Job: hold the outboard bearing of the drive gearbox's intermediate shaft, against the inner face of a frame rail. Take that shaft as datum, x forward, z up.

- Bearing: 28.575 mm across, 8 mm wide including a 1.5 mm flange on the gear side. Load up to about 1 kN at full torque.
- Wheel axle at (0, -49.5): an 18 mm spacer turns on it and passes through this part without touching.
- Three 10 mm posts with M5 threads, on the gear side, at (±40, -39.5) and (0, 65.5). The lower two are also screwed through the rail, whose top edge is 24.5 mm below the datum.
- Two motor shafts stand 45 mm from the datum, at 46° and 134° from forward. They end 5 mm short of this part.

Indoor use, frequent shocks. Four a year.

Gear centres depend on this part, so the bearing and the posts share one stiff plate: 6 mm 6061, laser-cut, with the bearing seat bored to 28.56 mm for a press fit. Six millimetres supports nearly all of the bearing's 6.5 mm body, and 1 kN presses the seat with only 1,000/(28.56 x 6) = 6 MPa. The last 0.5 mm may stand through, because the seat lies above the rail.

The axle's hole is 22 mm, which leaves its 18 mm spacer 2 mm all round. Post holes are 5.2 mm, close on M5, so the screws locate the plate.

In front of each motor shaft is a 36 mm opening. Nothing is carried there, and the pair saves 33 g. About 12.7 mm of metal remains between each opening and the bearing seat. The outline is widest at the motors and narrows to the two lower posts.

CAD program (FreeCAD, mm):

```python
"""Gearbox plate.

Pairs of numbers are places (x, z) in the robot's side view, with z from the floor; the datum shaft is at (0, 100.5).
The solid's origin is on that shaft: its x points forward, its y is the brief's z, and its thickness runs along its own z.
"""

import math
import FreeCAD as App
import Part
from FreeCAD import Vector


def polar(centre, radius, angle):
    """The place at a radius and an angle from a centre."""
    return (centre[0] + radius * math.cos(math.radians(angle)), centre[1] + radius * math.sin(math.radians(angle)))


def around(centre, radius, angles):
    return [polar(centre, radius, angle) for angle in angles]


HOLE = 5.2
SHAFT_HOLE = 20
SEAT = 28.56
MODULE = 1.5
CHAINS = {"04C": (6.35, 3.3, 2.8, 8, 6, 13), "06B": (9.525, 6.35, 5.2, 13.5, 8.2, 16)}  # pitch, roller, tooth, width, plate, hub
HEAVY = 6
BASE_H = 50
BASE_Z = 26
AXLE_Z = BASE_Z + BASE_H / 2
ROW_HIGH = AXLE_Z + 10
WHEELBASE = 45 * CHAINS["04C"][0]
AXLES = {"rear": (-WHEELBASE, AXLE_Z), "middle": (0, AXLE_Z), "front": (WHEELBASE, AXLE_Z)}
DRIVE_PINION, DRIVE_WHEEL, FINAL_PINION, FINAL_WHEEL = 12, 48, 24, 42
LAYSHAFT = polar(AXLES["middle"], MODULE * (FINAL_PINION + FINAL_WHEEL) / 2, 90)
DRIVE_ANGLES = (46, 134)
DRIVE_MOTORS = around(LAYSHAFT, MODULE * (DRIVE_PINION + DRIVE_WHEEL) / 2, DRIVE_ANGLES)
GEARBOX_POSTS = [(-40, ROW_HIGH), (40, ROW_HIGH), (0, 166)]


def outline(corners, radius=3):
    """A polygon with rounded corners; a corner may carry its own radius as a third number."""
    points, ends, arcs, edges = [Vector(*corner[:2], 0) for corner in corners], [], [], []
    for k, point in enumerate(points):
        r = corners[k][2] if len(corners[k]) > 2 else radius
        back = (points[k - 1] - point).normalize()
        on = (points[(k + 1) % len(points)] - point).normalize()
        half = back.getAngle(on) / 2
        start, end = (point + way * (r / math.tan(half)) for way in (back, on))
        middle = point + (back + on).normalize() * (r / math.sin(half) - r)
        ends.append((start, end))
        arcs.append(Part.Arc(start, middle, end).toShape())
    for k, arc in enumerate(arcs):
        edges += [Part.LineSegment(ends[k - 1][1], ends[k][0]).toShape(), arc]
    return Part.Face(Part.Wire(edges))


def holes(centres, diameter=HOLE):
    return [Part.makeCylinder(diameter / 2, HEAVY, Vector(x, z, 0)) for x, z in centres]


def gearbox_outline():
    return outline([(-52, 30), (52, 30), (52, 85), (66, 125, 30), (55, 177, 20), (-55, 177, 20), (-66, 125, 30), (-52, 85)], 6)


def make_gearbox_plate():
    plate = gearbox_outline().extrude(Vector(0, 0, HEAVY))
    cutters = holes([LAYSHAFT], SEAT)
    cutters += holes([AXLES["middle"]], SHAFT_HOLE + 2)
    cutters += holes(GEARBOX_POSTS)
    cutters += holes(DRIVE_MOTORS, 36)
    for cutter in cutters:
        plate = plate.cut(cutter)
    return plate.translated(Vector(-LAYSHAFT[0], -LAYSHAFT[1], 0))


result = make_gearbox_plate()
Part.show(result)
```
